The part links a ball nut to the carriage above it and opens the frame's cover band as it goes. Origin: screw axis, nut's middle; x along, z up, mm.

- Nut 28x44, up to 0.24 off axis, held endwise from +x by an M30x1 ring, 9 long, of which the 3 next to the nut are a plain 27.5 mm nose; keyway for a 3x5 pin at x=-15, +y side; grease port at x=-15, under the slot.
- Frame: bore 38; slot 8 wide at y=-3.65; top z=25.5.
- Band: underside z=24.8, legs 10 apart, 1.4 long, 12.8 wide over their feet. Lift it to z=32.5 within x=±14, on 49 mm radii.
- Carriage: seat z=34, from y=-24.5, x=-33.05 to 33.7, with 3.5 mm corner radii; M4 threads y=-20.65, x=0, ±19.5; 4 mm dowels y=-20.45, x=±27.5; grease at y=-13.55, z=30 through its wall at x=-33.05, sealed by a 5 mm O-ring, 1 mm cord.
- Stops meet x=±33 with about 2 kN.

650 N each way, about 1 N m; 1,500 a year.

Nut housing, neck, arm and pad share one section, so it is extruded in 6061-T6, then bored and milled.

The housing is 35 mm round, 1.5 clear of the frame. Its 28.5 mm bore lets the nut float by 0.25, more than the 0.24 of misalignment. A shoulder, the threaded ring and a pressed pin hold the nut.

A 6.4 mm neck rises through the slot between the band's legs. Its crown follows the lifted band, and at each end a nose runs on to x = ±44.5, where its tip dips 1 mm under the seated band. The housing is cut back to 66 mm to meet the stops.

The arm passes under one leg, 1.6 mm below the crown. That leaves it 4.9 mm thick in the middle and about 1 mm at its ends, so it is the part's weak section. The pad is screwed up from below, through a 3.6 mm flange. Straight drilled holes bring grease along pad, arm and neck; balls plug two of them.

The part in CadQuery (millimetres):

```python
"""Driver. x = 0 is its middle; the nut goes in from +x. The screw axis lies at y = -5.75, z = 27."""

from math import asin, cos, hypot, radians, sin, sqrt, tan
import cadquery as cq

X, Y, Z = cq.Vector(1, 0, 0), cq.Vector(0, 1, 0), cq.Vector(0, 0, 1)
DRILL_POINT = 140
FLAT = 180
# A bore is (steps, lead_in, point); steps: (diameter, depth) from the mouth inward
SCREW_Y, SCREW_Z = -5.75, 27
SCREW_AXIS = (SCREW_Y, SCREW_Z)
BAND_Y = -9.4
LEAD_IN = 0.5
DOWEL_D = 4
FINE_PITCH = 1  # of the nut ring's thread
PROFILE_H = 52.5
BAND_UNDER = 51.8
BAND_BOTTOM = 50.4
LIFT, LIFT_FLAT, LIFT_END = 7.7, 14, 52  # its wave over the driver, from the slide's middle
LIFT_R = ((LIFT_END - LIFT_FLAT) ** 2 + LIFT**2) / (4 * LIFT)
LIFT_SLOPE = asin((LIFT_END - LIFT_FLAT) / 2 / LIFT_R)  # where it is steepest
TUNNEL_TOP = 61
TUNNEL_WIDE_Y = -16.1
DRIVER_L = 66
PORT_GAP = 0.05
PLUG_GRIP = 0.07
NUT_FEED_AT, END_PLUG_D = (-19.3, 57), 3
NUT_FEED_D = END_PLUG_D - 0.2
O_RING_D = 5
O_RING_ROOM = 0.8
NUT_D = 28
NUT_L = 44
DRIVER_D, DRIVER_BORE = 35, 22
NUT_FLOAT = 0.25
NECK_W, NECK_ROOT_R = 6.4, 1
CROWN_TOP, NOSE_X, NOSE_BOTTOM = BAND_UNDER + LIFT, 44.5, 50
BRIDGE_BOTTOM, BRIDGE_DROP = PROFILE_H + 0.5, BAND_UNDER - BAND_BOTTOM + 0.2  # the bridge passes under one leg, so far below the crown
PAD_INNER_Y, PAD_STEP_Y, PAD_OUTER_Y, PAD_FLANGE_T, PAD_CORNER_R = TUNNEL_WIDE_Y, -22.6, -30, 3.6, 4
PAD_SCREWS = [(x, -26.4) for x in (-19.5, 0, 19.5)]
PAD_SCREW_HOLE = (((4.5, PAD_FLANGE_T),), 0, FLAT)
PAD_DOWELS, PAD_DOWEL_HOLE = [(x, -26.2) for x in (-27.5, 27.5)], (((DOWEL_D + 0.03, PAD_FLANGE_T),), 0.3, FLAT)
NUT_RING_D = 30
NUT_RING_NOSE_L = 3
NUT_SHOULDER = (DRIVER_L + NUT_L) / 2  # from the driver's open end
NUT_THREAD_END = (DRIVER_L - NUT_L) / 2 - NUT_RING_NOSE_L + 1.5 * FINE_PITCH
NUT_SEAT = (((NUT_RING_D, NUT_THREAD_END), (NUT_RING_D - FINE_PITCH, NUT_THREAD_END + FINE_PITCH), (NUT_D + 2 * NUT_FLOAT, NUT_SHOULDER)), LEAD_IN, FLAT)
NUT_PORT_X = -15
KEY_D = 3
KEY_AT, KEY_SEAT = (NUT_PORT_X, SCREW_Y + DRIVER_D / 2, SCREW_Z), (((KEY_D - 0.02, (DRIVER_D - NUT_D) / 2),), 0.3, FLAT)
NECK_PLUG_D = 2.5
CROSS_FEED_Z = 55.4
PAD_PORT = (-DRIVER_L / 2, *NUT_FEED_AT)
PAD_FEED = (((O_RING_D, O_RING_ROOM - PORT_GAP), (NUT_FEED_D, DRIVER_L / 2 + NUT_PORT_X + 1.5)), 0, DRILL_POINT)
PLUG_SEAT, FEED_D = (NECK_PLUG_D - PLUG_GRIP, 3), NECK_PLUG_D - 0.2
CROSS_FEED_AT = (NUT_PORT_X, BAND_Y + NECK_W / 2, CROSS_FEED_Z)
CROSS_FEED = ((PLUG_SEAT, (FEED_D, BAND_Y + NECK_W / 2 - NUT_FEED_AT[0] + 0.5)), 0.2, DRILL_POINT)
NECK_FEED_AT = (NUT_PORT_X, BAND_Y, CROWN_TOP)
NECK_FEED = ((PLUG_SEAT, (FEED_D, CROWN_TOP - SCREW_Z - NUT_D / 2 + 1)), 0.2, DRILL_POINT)


def facing(point, outward):
    """A place whose z axis points outward."""
    return cq.Location(cq.Plane(origin=point, normal=outward))


def point_length(d, angle=DRILL_POINT):
    return 0 if angle == FLAT else d / 2 / tan(radians(angle / 2))


def spun(outline):
    """A solid of revolution about z, from (radius, z) corners."""
    return cq.Workplane("XZ").polyline(outline).close().revolve(360, (0, 0, 0), (0, 1, 0))


def cutter(steps, lead_in, point):
    """The room that a hole takes, with its mouth at the origin and its depth along -z."""
    mouth, last_d = steps[0][0] / 2, steps[-1][0]
    outline, z = [(0, 0)], -lead_in
    if lead_in:
        outline.append((mouth + lead_in, 0))
    for d, depth in steps:
        outline += [(d / 2, z), (d / 2, -depth)]
        z = -depth
    return spun([*outline, (0, z - point_length(last_d, point))])


def holes(part, bore, points, outward):
    """Cuts a hole at each point of the part."""
    tool = cutter(*bore).val()
    for p in points:
        part = part.cut(cq.Workplane(obj=tool.moved(facing(p, outward))))
    return part


def driver_body():
    """Nut housing, neck, the bridge under the band, and the pad that is screwed to the slide."""
    flange = TUNNEL_TOP - PAD_FLANGE_T
    head = [
        (right, SCREW_Z), (right, CROWN_TOP), (PAD_INNER_Y, CROWN_TOP), (PAD_INNER_Y, TUNNEL_TOP), (PAD_OUTER_Y, TUNNEL_TOP), (PAD_OUTER_Y, flange),
        (PAD_STEP_Y, flange), (PAD_STEP_Y, BRIDGE_BOTTOM), (left, BRIDGE_BOTTOM), (left, SCREW_Z),
    ]
    roots = [(y, SCREW_Z + sqrt((DRIVER_D / 2) ** 2 - (y - SCREW_Y) ** 2)) for y in (left, right)]
    corners = [*roots, (left, BRIDGE_BOTTOM)]

    def end():
        return cq.Workplane("YZ", origin=(-DRIVER_L / 2, 0, 0))

    return (
        end().polyline(head).close().extrude(DRIVER_L)
        .union(end().moveTo(*SCREW_AXIS).circle(DRIVER_D / 2).extrude(DRIVER_L))
        .cut(end().moveTo(*SCREW_AXIS).circle(DRIVER_BORE / 2).extrude(DRIVER_L))
        # a flat lets the pad's screws pass
        .cut(end().moveTo(PAD_STEP_Y - DRIVER_D / 2, SCREW_Z).rect(DRIVER_D, DRIVER_D).extrude(DRIVER_L))
        .edges("|X")
        .filter(lambda e: any(hypot(e.Center().y - y, e.Center().z - z) < 0.01 for y, z in corners))
        .fillet(NECK_ROOT_R)
    )


def crown_line(offset=0, to=NOSE_X + 1):
    """In (x, z), offset from the crown over which the band slides: the ends of its flat, of its arc and of its straight ramp, toward +x."""
    r, s, c = LIFT_R + offset, sin(LIFT_SLOPE), cos(LIFT_SLOPE)
    x, z, run = LIFT_FLAT + r * s, CROWN_TOP - LIFT_R + r * c, to - LIFT_FLAT - LIFT_R * s
    return [(LIFT_FLAT, CROWN_TOP + offset), (x, z), (x + run, z - run * s / c)]


def over_crown(drop, y, width):
    """What lies above a line that runs so far under the crown, from y toward -y."""
    flat, arc, ramp = crown_line(-drop)
    return (
        cq.Workplane("XZ", origin=(0, y, 0))
        .moveTo(0, flat[1])
        .lineTo(*flat)
        .tangentArcPoint(arc, relative=False)
        .lineTo(*ramp)
        .lineTo(ramp[0], TUNNEL_TOP)
        .lineTo(0, TUNNEL_TOP)
        .close()
        .extrude(width)
        .mirror("YZ", union=True)
    )


left, right = BAND_Y - NECK_W / 2, BAND_Y + NECK_W / 2
nose = (
    cq.Workplane("YZ", origin=(-NOSE_X, 0, 0))
    .moveTo(BAND_Y, (NOSE_BOTTOM + CROWN_TOP) / 2)
    .rect(NECK_W, CROWN_TOP - NOSE_BOTTOM)
    .extrude(2 * NOSE_X)
)
driver = (
    driver_body()
    .edges("|Z and <Y").fillet(PAD_CORNER_R)
    .union(nose)
    .cut(over_crown(0, right, NECK_W))
    .cut(over_crown(BRIDGE_DROP, left, left - PAD_INNER_Y))
)
driver = holes(driver, NUT_SEAT, [(DRIVER_L / 2, *SCREW_AXIS)], X)
for bore, points in ((PAD_SCREW_HOLE, PAD_SCREWS), (PAD_DOWEL_HOLE, PAD_DOWELS)):
    driver = holes(driver, bore, [(x, y, TUNNEL_TOP) for x, y in points], Z)
driver = holes(driver, PAD_FEED, [PAD_PORT], -X)
driver = holes(driver, CROSS_FEED, [CROSS_FEED_AT], Y)
driver = holes(driver, NECK_FEED, [NECK_FEED_AT], Z)
driver = holes(driver, KEY_SEAT, [KEY_AT], Y)

result = driver
```
